A finned condenser for R134a is laced with copper hairpin tubes. At one end their open mouths must be linked in pairs, so that the refrigerant passes from tube to tube. One condenser has 22 such links, which makes 6,600 a year.

- Mouths: belled to a bore of 9.62 mm, 6 mm deep, all ending in one plane.
- Centres: 25 mm apart for every pair, within a row as well as from row to row.
- Copper pipes and tees cross in front of the mouths; the nearest is 24 mm from the plane of the mouths.
- Pressure: 18 bar at most.
- The bore should stay as open as that of the hairpins, which are 9.52 x 0.7 mm tube.
- The joints must stay gas-tight for the life of the machine.

The link is a half circle of the hairpins' own tube, 9.52 x 0.7 mm copper. It leaves 0.1 mm of play in the mouths for the brazing filler. As all pairs are 25 mm apart, one shape serves all 22 places.

The bend radius is 12.5 mm, only 1.3 times the tube's diameter. Unsupported tube would flatten at that, so I bend fully annealed tube over a mandrel.

Each leg has 10 mm of straight. Six go into the mouth, and four keep the joint clear of the bend, where the tube is no longer quite round. The link then stands 4 + 12.5 + 4.8 = 21.3 mm out from the mouths, which leaves almost 3 mm to the nearest tee.

Bending thins the outer wall to about 0.7 × 12.5 / 17.3 = 0.51 mm. At 18 bar that wall sees 1.8 × 9.52 / (2 × 0.51) = 17 MPa, less than half of what soft copper takes before it yields.

The part in build123d (millimetres):

```python
"""Return bend."""

from collections import namedtuple
from build123d import *

CUT = Mode.SUBTRACT
TUBE_PITCH = 25
BEND_LEG = 10
Tube = namedtuple("Tube", "d wall radius")
TUBE_38 = Tube(9.52, 0.7, 20)


def u_tube(tube, leg, start=0):
    """Two legs along z from start, a tube pitch apart along x."""
    r = TUBE_PITCH / 2
    with BuildLine(Plane.XZ) as path:
        Line((-r, start), (-r, leg))
        ThreePointArc((-r, leg), (0, leg + r), (r, leg))
        Line((r, leg), (r, start))
    with BuildSketch(Plane.XY.offset(start)) as section:
        with Locations((-r, 0)):
            Circle(tube.d / 2)
            Circle(tube.d / 2 - tube.wall, mode=CUT)
    sweep(section.sketch, path.line)


with BuildPart() as part:
    u_tube(TUBE_38, BEND_LEG)

result = part.part
```
